Every main pivot of a firefighting robot's boom and blade turns on a 40 mm pin in a fork with 150 mm between its faces. We need the housing for the two bronze bushes that run on that pin. Each bush is 50 mm outside with 0.08 mm of press fit, 40 mm long, and has a flange 62 mm across and 3 mm thick; a shim pack of 4 mm nominal goes outside each flange. The housing sits either in two 8 mm plates, 100 mm over their outsides, or in one 16 mm plate. The pivot carries up to about 65 kN across the pin, with grit and water about. That makes 300 housings a year.

Length follows from the fork: 150 less two flanges and two shim packs leaves 136 mm. The boss is 135 mm long, so 1 mm of side play remains.

It is a plain sleeve turned from S355, which welds well to structural plate. The outside is 80 mm. That gives each bush flange a full seat with 8 mm to spare all round, leaves a 15 mm wall round the press fit, and spreads the load on the plates: 65,000 / (80 × 16) = 51 MPa.

Welding pulls the sleeve out of line and out of round. So the bore is turned undersize first and brought to 50 mm once the weldment is cold. All edges have 1 mm chamfers, which lead the bushes in. There is no shoulder inside, as the bush flanges stop on the end faces.

The part in CadQuery (millimetres):

```python
"""Pivot boss."""

import cadquery as cq

LEAD_IN = 1
BUSH_D = 50
BOSS_D = 80
BOSS_L = 135


def sleeve_profile(outer_d, inner_d, length, c=LEAD_IN):
    r, b = outer_d / 2, inner_d / 2
    return [(b + c, 0), (r - c, 0), (r, c), (r, length - c), (r - c, length), (b + c, length), (b, length - c), (b, c)]


profile = sleeve_profile(BOSS_D, BUSH_D, BOSS_L)

result = cq.Workplane("XZ").polyline(profile).close().revolve(360, (0, 0), (0, 1))
```
